- Carries the rotor of a robot joint's motor and drives its strain wave gear, at up to 3,030 rpm and 1.9 N m continuous.
- All heights are from the joint's output face.
- Lip seal for a 25 mm shaft: −0.7 to 3.3.
- Wave generator, bore 28: 5 to 14.5.
- Bearings 30 × 42 × 7: from 34 and from 73.5.
- Rotor ring, bore 51, 18 long: 49 to 67.
- Brake stack, bore 30, squeezed with 400 N between two 1.5 mm locking rings whose inner faces lie at 85 and 89; it slips at up to 2.9 N m.
- Encoder disc, bore 25: stands at 91.5, hub 4 high.
- A 20 mm cable tube passes through the middle and turns at another speed.
- Grease on the gear side, clean and dry beyond.

Seven things sit on this shaft and a tube runs through it, so it is a stepped sleeve with a 21.5 mm bore. That leaves 0.75 mm all round the cable tube.

Torque hardly loads it. Accuracy and wear decide the material: 42CrMo4 bar, already tempered to 30 HRC. That alone is too soft under the lip seal, which rubs at π × 0.025 m × 3,030 / 60 s = 4.0 m/s and wants at least 45 HRC; a worn track would let grease through the bore to the encoder. So the shaft is turned and drilled, then nitrided 0.3 mm deep. Last, every seat is ground between centres in one set-up, which takes out the slight distortion and keeps bearings, rotor and wave generator on one axis. Grinding takes off at most 0.05 mm a side, and the seal's track must still measure 450 HV 5 or more after it, which equals 45 HRC. A Rockwell test would feel the softer core under so thin a case.

Diameters rise from both ends toward the rotor, so each piece slides on from its own side. The rotor is bonded on a 50.97 mm seat against a 54 mm collar. Shoulders of 32.5 mm locate the bearings. Two grooves, 28.6 mm across and 1.6 wide, hold the locking rings; their edges stay sharp, since the rings bear there.

The model, in CadQuery:

```python
"""Large motor shaft."""

from math import dist
import cadquery as cq

READER_EAR = 2
ENCODER_GAP = 0.5
DISC_HUB = 4

# z runs from the output face toward the lid
cam_bore = 28
spline_z, race_z, seat, cord = 4.5, 14.5, 43, 1.5
rotor_bore, stack, winding = 51, 18, 5
shaft_d, shaft_bore, bearing_width, nose_d, seal_width = 30, 21.5, 7, 25, 4
clip, groove_d, star, spring_room = 1.5, 28.6, 2, 1
plate = 9

stack_z = seat + 1 + winding
stack_top = stack_z + stack
winding_top = stack_top + winding
rear_wall = winding_top + 1.5
rear_lip = rear_wall + bearing_width
front_bearing = seat - 2 - bearing_width
clutch_floor = rear_lip + 2.5
lower_clip = clutch_floor + 0.5
deck = lower_clip + clip
star_z = deck + 0.5
spring_z = star_z + star + 0.5
upper_clip = spring_z + spring_room
plate_top = deck + plate
disc_z = plate_top + READER_EAR - ENCODER_GAP - DISC_HUB
recess = spline_z - 0.8 * cord


def stepped(z, *steps):
    """Points (r, z) of a stepped outline that starts at z; each step is a diameter and where it ends."""
    points = []
    for d, end in steps:
        points += [(d / 2, z), (d / 2, end)]
        z = end
    return points


def outline(outside, inside, edge=0.3, sharp=()):
    """The half section of a turned piece, its square outer corners chamfered except at the heights in sharp."""
    corners, points = outside + inside[::-1], []
    for a, b, c in zip(corners[-1:] + corners, corners, corners[1:] + corners[:1]):
        turn = ((b[0] - a[0]) * (c[1] - b[1]) - (b[1] - a[1]) * (c[0] - b[0])) / dist(a, b) / dist(b, c)
        if edge and turn > 0.99 and b[0] > 0 and b[1] not in sharp and min(dist(a, b), dist(b, c)) > 1.5 * edge:
            points += [tuple(q + (p - q) * edge / dist(end, b) for p, q in zip(end, b)) for end in (a, c)]
        else:
            points.append(b)
    return points


def shaft_outline():
    nose, end, seat, shoulder = recess - seal_width + 0.5, disc_z + DISC_HUB, shaft_d + 0.005, shaft_d + 2.5  # seats k5
    grooves = lower_clip, lower_clip + clip + 0.1, upper_clip - 0.1, upper_clip + clip
    outside = [*stepped(nose, (nose_d, spline_z - 0.5)), *stepped(spline_z + 0.5, (cam_bore + 0.03, race_z)),
               *stepped(race_z + 2, (seat, front_bearing + bearing_width), (shoulder, stack_z - 2), (rotor_bore + 3, stack_z),
                        (rotor_bore - 0.03, stack_top), (shoulder, rear_wall), *zip((seat, groove_d, seat, groove_d), grooves),
                        (seat, disc_z), (nose_d - 0.01, end))]
    return outline(outside, stepped(nose, (shaft_bore, end)), sharp=grooves)


shaft = cq.Workplane("XZ").polyline(shaft_outline()).close().revolve(360, (0, 0, 0), (0, 1, 0))

result = shaft
```
